When an exoskeleton straightens a patient's knee, his shin presses forwards into a rigid half-round shell with up to 600 N, and this cushion lies between them. The shell is 136 mm tall, with an inner radius of 60 mm over 180 degrees and straight sides running on for 16 mm, and three hook-and-loop strips round its inside, each 25 mm wide and 3 mm thick when shut, bring the seat to a 57 mm radius. The cushion has to come out for washing, must keep skin off every edge of the shell, and should leave room for a leg about 95 mm across; 200 a year are wanted.

The load rests first on the three strips: 600 N over 98 x 75 mm is 82 kPa. Soft upholstery foam would be squeezed flat by that, so the sheet must be a closed-cell EVA or polyethylene foam that needs at least 100 kPa to be squeezed to half its thickness. Such foam also takes up no water in the wash, and it bends into the shell by hand, so nothing needs moulding to shape.

I make it 8 mm thick, which leaves a 49 mm radius inside, or 98 mm across for the leg. Developed at mid-thickness, the blank is pi x 53 + 2 x 20 = 206.5 mm long.

It is 146 mm tall, 5 mm over the shell at top and bottom, and its ends run 4 mm past the shell's sides. The hard edges therefore lie behind foam, as long as the strips' loop halves are stuck to the cushion while it lies bent in the shell. Stuck on flat, they would keep its back at 206.5 mm, where the seat needs pi x 57 + 2 x 20 = 219 mm, and each end would stop 2 mm short of the shell's. The corners have a 16 mm radius, so they don't curl up or dig in.

The outline is one closed cut, and a steel-rule die stamps it out in a single stroke.

The model, in CadQuery:

```python
"""Shin pad. Its height lies along y; x points to the front of the shin, and the bend begins at x = 0."""

import cadquery as cq

HOOK_T = 3
SHIN_R = 60
SHIN_HEIGHT = 136
SHIN_SIDE = 16
SHIN_PAD = 8

outer = SHIN_R - HOOK_T
inner = outer - SHIN_PAD
side = SHIN_SIDE + 4

result = (
    cq.Workplane("XZ")
    .moveTo(-side, 0)
    .lineTo(0, 0)
    .threePointArc((outer, outer), (0, 2 * outer))
    .lineTo(-side, 2 * outer)
    .lineTo(-side, 2 * outer - SHIN_PAD)
    .lineTo(0, 2 * outer - SHIN_PAD)
    .threePointArc((inner, outer), (0, SHIN_PAD))
    .lineTo(-side, SHIN_PAD)
    .close()
    .extrude((SHIN_HEIGHT + 10) / 2, both=True)
    .edges("|Z")
    .fillet(16)
)
```
